Two legs carry a moving head on its carriage, through slots in a closed deck. One design for both: 100 a year.

Datum: carriage top, leg's middle, y rearward.

- Deck slot: 11.5 wide, to keep out a 12 mm finger; deck at z 61.2 to 62.8.
- Carriage: M4 screws from below at y ±27; one leg's 4 mm dowels at y ±17, 6 proud.
- Head floor: underside at z 92.77, M4 screws from above at y ±27. Shims of 0.3 to 1.21 go between, and the head is shifted to a gauge before tightening.
- A nut block between the legs takes M4 screws through them at y 21, z 10.8 and 26.8.
- In one leg, cables 4.6 and 4.1 thick rise out of sight from below the deck into the floor, at y -2 and 8.

The head may be pushed with 100 N along y, at z 243. The legs are wiped with diluted isopropanol.

The slot decides the thickness. Stock plate of 9.53 leaves about 1 a side in 11.5; the next stock size, 12.7, would not pass. So the leg stands on edge, 70 deep along the push. Each foot takes 100 x 243 / 2 = 12,200 N mm, which makes about 12,200 x 35 / 240,000 = 1.8 MPa.

It is milled from 6061-T6, then tumbled and black anodised for wiping.

The cables go inside. They enter through a 22 x 26 window whose top is 2.5 below the deck, and rise in two 6.5 holes drilled from the top. These leave walls of 1.5. The second leg has the same holes and doesn't use them, which saves a second part.

At 92.01 high, the leg leaves 0.76 for the shim, in the middle of its range. The foot has 4.03 holes that slide onto the dowels. The top has no dowels, so the head can be set to its gauge.

CAD program (FreeCAD, mm):

```python
"""Leg. Origin: the middle of its foot."""

from math import radians, tan
import FreeCAD as App
import Part
from FreeCAD import Vector

UP = Vector(0, 0, 1)
DOWN = Vector(0, 0, -1)
RIGHT = Vector(1, 0, 0)
SIDES = (-1, 1)
PLATE_10 = 9.53
PLATE_13 = 12.7
DOWEL, DOWEL_L = 4, 12  # ISO 2338; half is pressed into the plate, half slides into what it locates
DOWEL_FREE = DOWEL + 0.03
PITCH = {3: 0.5, 4: 0.7, 5: 0.8, 8: 1, 10: 1.5}  # M8 is fine
CLEAR = {3: 3.4, 4: 4.5, 5: 5.5}
FOOT_H = 14
BED = FOOT_H + PLATE_13
HEAD_FOOT = 156
LEG_FROM = 418
LEG_TO = 488
LEG_Y = (LEG_FROM + LEG_TO) / 2
RAIL_SEAT = 1
RAIL_Z = BED - RAIL_SEAT
BLOCK_H = 28
CARRIAGE_Z = RAIL_Z + BLOCK_H
CARRIAGE_TOP = CARRIAGE_Z + PLATE_10
LEG_SCREW_PITCH, LEG_DOWEL_PITCH = 54, 34
CABLE_Y, CABLE_HOLE, LEG_WINDOW, LEG_WINDOW_Z = (451, 461), 6.5, (22, 26), 109
LEG_SHIM = 0.76
SCREW_Z = 82
NUT_BLOCK_Y = 474
NUT_BLOCK_SCREW_PITCH = 16


def drilled(shape, d, depth, mouths, out=UP, point=False):
    """Holes from mouths on a face that looks along out; point: they end in the drill's cone."""
    for m in mouths:
        mouth = Vector(*m)
        shape = shape.cut(Part.makeCylinder(d / 2, depth, mouth, -out))
        if point:
            shape = shape.cut(Part.makeCone(d / 2, 0, d / 2 / tan(radians(59)), mouth - out * depth, -out))
    return shape


def dowelled(shape, mouths, out=DOWN):
    """Blind reamed holes that slide onto dowels."""
    return drilled(shape, DOWEL_FREE, DOWEL_L / 2 + 2, mouths, out, point=True)


def tapped(shape, m, depth, mouths, out=UP):
    """Blind threads; the tap drill goes three pitches deeper."""
    shape = drilled(shape, m - PITCH[m], depth + 3 * PITCH[m], mouths, out, point=True)
    return drilled(shape, m, depth, mouths, out)


height = HEAD_FOOT - LEG_SHIM - CARRIAGE_TOP
window_y, window_z = sum(CABLE_Y) / 2 - LEG_Y, LEG_WINDOW_Z - CARRIAGE_TOP
length = LEG_TO - LEG_FROM
leg = Part.makeBox(PLATE_10, length, height, Vector(-PLATE_10 / 2, -length / 2, 0))

# the cables enter below the deck and rise inside the leg
w, h = LEG_WINDOW
window = Part.makeBox(2 * PLATE_10, w, h, Vector(-PLATE_10, window_y - w / 2, window_z - h / 2))
window = window.makeFillet(4, [e for e in window.Edges if e.BoundBox.XLength > PLATE_10])
leg = leg.cut(window)
leg = drilled(leg, CABLE_HOLE, height - window_z, [(0, y - LEG_Y, height) for y in CABLE_Y])

for z, out in ((0, DOWN), (height, UP)):
    leg = tapped(leg, 4, 12, [(0, s * LEG_SCREW_PITCH / 2, z) for s in SIDES], out)
leg = dowelled(leg, [(0, s * LEG_DOWEL_PITCH / 2, 0) for s in SIDES])  # the top has none: there the head is set to a gauge
leg = drilled(leg, CLEAR[4], PLATE_10, [(PLATE_10 / 2, NUT_BLOCK_Y - LEG_Y, SCREW_Z - CARRIAGE_TOP + s * NUT_BLOCK_SCREW_PITCH / 2) for s in SIDES], RIGHT)

result = leg.removeSplitter()
Part.show(result)
```
